We need the internal gear that turns a vehicle's wheel. A 12-tooth sun drives three planets on fixed axes, and the wheel must turn nine times slower than the sun.

Planets: 48 teeth, module 0.8, 20° pressure angle, profile shift -0.3, teeth thinned by 0.06 mm, tips 39.5 mm across. Their axes are 24 mm from the wheel's axis, and their faces run from 0 to 10 mm, measured from the floor of the seat in the hub.

That seat is 112 H7 and 15 mm deep, true within 0.03 mm. Its floor is solid from 90 mm diameter outward and has six M4 threads on a 98 mm circle. A 4 mm cover, with holes in line, must end flush with the hub.

Peak torque is 17 N m, either way, in grease. 400 a year.

Nine to one from a 12-tooth sun means 108 teeth, which also equals 12 + 2 x 48, so the planets fit. The teeth take the planets' shift of -0.3, and their gaps are 0.06 mm wider, for 0.12 mm of backlash in the mesh.

At the 43.2 mm pitch radius, 17 N m is 394 N, or 131 N per planet. I turn the ring from tempered 42CrMo4 tube and broach the teeth. Quenching after cutting could distort so thin a ring; tempered stock avoids it.

The outside is 111.97 h7, a close slip fit, so the hub centres the ring on the planets. It is 11 mm wide: seat depth less cover, and 1 mm more than the planets. Roots at 87.9 mm clear the planets' tips by 0.2 mm. Six 4.5 mm holes let the cover's screws clamp the ring too, with 2.8 mm of steel left between holes and roots.

The part in FreeCAD (millimetres):

```python
"""Ring gear."""

import math
import FreeCAD as App
import Part
from FreeCAD import Vector

CLEAR = {3: 3.4, 4: 4.5, 5: 5.5, 6: 6.6, 8: 9}
X_GEARS = 160
X_CAP = 171
MODULE = 0.8
RING_TEETH = 108
SHIFT = 0.3
BACKLASH = 0.06
RING_D = 112
RING_PCD = 98
RING_W = X_CAP - X_GEARS


def polar(r, degrees):
    return Vector(r * math.cos(math.radians(degrees)), r * math.sin(math.radians(degrees)), 0)


def flank_points(teeth, shift, backlash, radii, phase=0):
    """For each tooth, the points of its two involute flanks at the given radii."""
    pitch_r, pressure = MODULE * teeth / 2, math.radians(20)
    base_r = pitch_r * math.cos(pressure)

    def half(r):
        roll = math.acos(min(base_r / r, 1))
        thick = MODULE * (math.pi / 2 + 2 * shift * math.tan(pressure)) - backlash
        return math.degrees(thick / (2 * pitch_r) + math.tan(pressure) - pressure - math.tan(roll) + roll)

    middles = [(k + phase) * 360 / teeth for k in range(teeth)]
    return [([polar(r, a - half(r)) for r in radii], [polar(r, a + half(r)) for r in radii[::-1]]) for a in middles]


RING_BORE, RING_ROOT_D = 84.6, MODULE * (RING_TEETH + 2.5 - 2 * SHIFT)


def ring_gaps(points=3):
    """The involute flanks of the gaps that the broach leaves in the ring gear, each by so many points."""
    radii = [(RING_BORE + (RING_ROOT_D - RING_BORE) * k / (points - 1)) / 2 for k in range(points)]
    return flank_points(RING_TEETH, -SHIFT, -BACKLASH, radii, 0.5)


RING_SPOTS = [polar(RING_PCD / 2, a) for a in range(0, 360, 60)]
RING_PILOT = RING_D - 0.03

gaps = ring_gaps()
lead_in = Part.makeCone((RING_D - 1) / 2, RING_PILOT / 2, 0.5)
ring = lead_in.fuse(Part.makeCylinder(RING_PILOT / 2, RING_W - 0.5, Vector(0, 0, 0.5))).removeSplitter()

edges = []
for (rise, fall), (following, _) in zip(gaps, gaps[1:] + gaps[:1]):
    edges.append(Part.Arc(*rise).toShape())
    edges.append(Part.makeLine(rise[-1], fall[0]))
    edges.append(Part.Arc(*fall).toShape())
    edges.append(Part.makeLine(fall[-1], following[0]))
broach = Part.Face(Part.Wire(edges)).extrude(Vector(0, 0, RING_W))
holes = [Part.makeCylinder(CLEAR[4] / 2, RING_W, spot) for spot in RING_SPOTS]

result = ring.cut([broach] + holes)
Part.show(result)
```
